- Links the lid of a buffet pot to its rear hinge. 4,000 a year.
- Datum: the hinge axis, and the middle of its length.
- Hinge: a turning cap at each end, 33 mm in diameter, with a cross hole of 8.2 mm at ±64 mm. The hole is open towards the lid and ends 7.5 mm beyond the axis. An M4 screw runs along the axis through each cap and pins whatever is in the hole.
- Between the caps lies the fixed barrel, also 33 mm in diameter.
- Lid: round, 360 mm across, its centre 210 mm from the axis, so that at ±64 mm its rim begins 42 mm from the axis. It has a flat flange, its top 2.5 mm below the axis, with M4 threads beneath it 50 mm from the axis, at ±36 mm. The lid's dome rises from 62 mm on.
- Load: 30 N at the lid's handle, 405 mm from the axis, pushing the open lid against its stop.
- Visible, polished, in steam.

The cross holes ask for round rod, and two holes with one flange ask for a U. It is 8 mm bright-drawn 304, bent on 12 mm radii, 1.5 times its diameter. The legs pass outside the barrel, and the cross bar lies on the flange.

A round bar on a flat flange would rock. Its underside is milled 1.5 mm deep, which brings the seat to the flange's height and makes it 6.2 mm wide. The push is 10.7 N·m about the screws, and half the seat's width is the only lever against it: about 1.7 kN in each M4 screw, within its strength but the joint to watch. Where the flat begins, each leg sees about 150 MPa.

The screw holes are 4.3 mm, with 8 mm spot faces so that the heads sit flat on the round rod. The ends are cross drilled 4.2 mm, closer to the M4 pinning screws, to limit play. All holes are drilled after bending, in a jig.

The part in FreeCAD (millimetres):

```python
"""Arm."""

import math

import FreeCAD as App
import Part
from FreeCAD import Vector

ARM_D, ARM_Y, ARM_REACH, ARM_BEND_R, ARM_SCREW_Y = 8, 64, 50, 12, 36
ARM_FLAT, ARM_FLAT_END, SPOT_D, SPOT_DEPTH = 1.5, -40, 8, 0.8
ARM_SCREW_HOLE, ARM_PIN_HOLE = 4.3, 4.2
ARM_TAIL = 7


def arm_path():
    bend_x = -ARM_REACH + ARM_BEND_R
    bend_y = ARM_Y - ARM_BEND_R
    mid = ARM_BEND_R * math.sqrt(0.5)
    start = Vector(ARM_TAIL, -ARM_Y, 0)
    a = Vector(bend_x, -ARM_Y, 0)
    b = Vector(-ARM_REACH, -bend_y, 0)
    c = Vector(-ARM_REACH, bend_y, 0)
    d = Vector(bend_x, ARM_Y, 0)
    end = Vector(ARM_TAIL, ARM_Y, 0)
    return Part.Wire([
        Part.LineSegment(start, a).toShape(),
        Part.Arc(a, Vector(bend_x - mid, -bend_y - mid, 0), b).toShape(),
        Part.LineSegment(b, c).toShape(),
        Part.Arc(c, Vector(bend_x - mid, bend_y + mid, 0), d).toShape(),
        Part.LineSegment(d, end).toShape(),
    ])


path = arm_path()
profile = Part.Wire(
    Part.makeCircle(ARM_D / 2, Vector(ARM_TAIL, -ARM_Y, 0), Vector(1, 0, 0))
)
arm = path.makePipeShell([profile], True, False)
end_edges = [e for e in arm.Edges if e.BoundBox.XMin > ARM_TAIL - 0.01]
arm = arm.makeChamfer(0.5, end_edges)

# a milled flat seats on the lid
flat = Part.makeBox(
    ARM_REACH,
    3 * ARM_Y,
    ARM_D,
    Vector(ARM_FLAT_END - ARM_REACH, -1.5 * ARM_Y, ARM_FLAT - 1.5 * ARM_D),
)
arm = arm.cut(flat)

for s in (-1, 1):
    y = s * ARM_SCREW_Y
    screw_hole = Part.makeCylinder(
        ARM_SCREW_HOLE / 2, 2 * ARM_D, Vector(-ARM_REACH, y, -ARM_D)
    )
    spot = Part.makeCylinder(
        SPOT_D / 2, ARM_D, Vector(-ARM_REACH, y, ARM_D / 2 - SPOT_DEPTH)
    )
    arm = arm.cut(screw_hole).cut(spot)

pin_hole = Part.makeCylinder(
    ARM_PIN_HOLE / 2, 3 * ARM_Y, Vector(0, -1.5 * ARM_Y, 0), Vector(0, 1, 0)
)
arm = arm.cut(pin_hole)

result = arm.removeSplitter()
Part.show(result)
```
